A depth camera has to look forward over the load on a robot's deck, yet stay below the view of a lidar just behind it. This part holds it. Heights are from the deck's top.

- Deck: 2.5 mm sheet with two 4.5 mm holes, 14 mm apart across the robot, reached from below.
- Camera: 90 × 25 × 25 mm, 72 g; its back has two M3 threads, 45 mm apart and 5 mm deep. Its centre is to be 112 mm up.
- Lidar: its window starts 134 mm up and must stay clear.
- The lidar mast's foot ends 10 mm behind the holes' line.
- Walking shocks, outdoors, dry.
- 5 a year.

Camera and deck screws both lie in one upright plane, so a single plate is enough. I profile it from 8 mm 6061 and tap the foot in a jig.

Eight millimetres leaves room for M4 threads in the plate's lower edge, 9 mm deep at ±7 mm. It also keeps the back face 6 mm clear of the mast's foot.

The upright is 26 mm wide. A head 58 × 18 mm carries the two 3.4 mm camera holes at ±22.5 mm, with 7 mm radii where it meets the upright. An M3 × 12 screw then reaches 4 mm into the camera's 5 mm thread.

With its centre at 112 mm the camera's top is at 124.5 mm, 9.5 mm under the lidar's window. The head ends lower still, at 121 mm.

Four 12 mm holes lighten the upright and leave 7 mm on each side.

The part in CadQuery (millimetres):

```python
"""Camera stalk, drawn lying flat: y is up, from the deck's top, and z runs through the plate from its middle."""

import cadquery as cq

PITCH = {2: 0.4, 2.5: 0.45, 3: 0.5, 4: 0.7, 5: 0.8, 6: 1, 8: 1.25}
CLEAR = {2: 2.2, 2.5: 2.9, 3: 3.4, 4: 4.5, 5: 5.5, 6: 6.6}
BLEND_R = 7
BOOM_PLATE_T = 8
CAMERA_SCREW_X = 22.5
STALK_W = 26
STALK_H = 112
STALK_HEAD = (58, 18)
STALK_HOLE_D = 12
STALK_HOLES = (28, 48, 68, 88)
STALK_SCREW_X = 7


def tapped(body, face, points, size, depth, deeper=2):
    """A blind thread, with its core hole so many pitches deeper."""
    return (
        body.faces(face).workplane(origin=(0, 0, 0))
        .pushPoints(points).hole(size, depth)
        .faces(face).workplane(origin=(0, 0, 0))
        .pushPoints(points).hole(size - PITCH[size], depth + deeper * PITCH[size])
    )


head = (
    cq.Workplane("XY")
    .box(*STALK_HEAD, BOOM_PLATE_T)
    .edges("|Z").fillet(4)
    .translate((0, STALK_H, 0))
)
neck_y = STALK_H - STALK_HEAD[1] / 2

stalk = (
    cq.Workplane("XY")
    .box(STALK_W, STALK_H, BOOM_PLATE_T)
    .translate((0, STALK_H / 2, 0))
    .union(head)
    .edges("|Z")
    .edges(cq.selectors.BoxSelector((-STALK_W / 2 - 1, neck_y - 1, -1), (STALK_W / 2 + 1, neck_y + 1, 1)))
    .fillet(BLEND_R)
)
stalk = (
    stalk.faces(">Z").workplane(origin=(0, 0, 0))
    .pushPoints([(0, y) for y in STALK_HOLES])
    .hole(STALK_HOLE_D)
    .faces(">Z").workplane(origin=(0, 0, 0))
    .pushPoints([(s * CAMERA_SCREW_X, STALK_H) for s in (-1, 1)])
    .hole(CLEAR[3])
)
stalk = tapped(stalk, "<Y", [(s * STALK_SCREW_X, 0) for s in (-1, 1)], 4, 9)

result = stalk
```
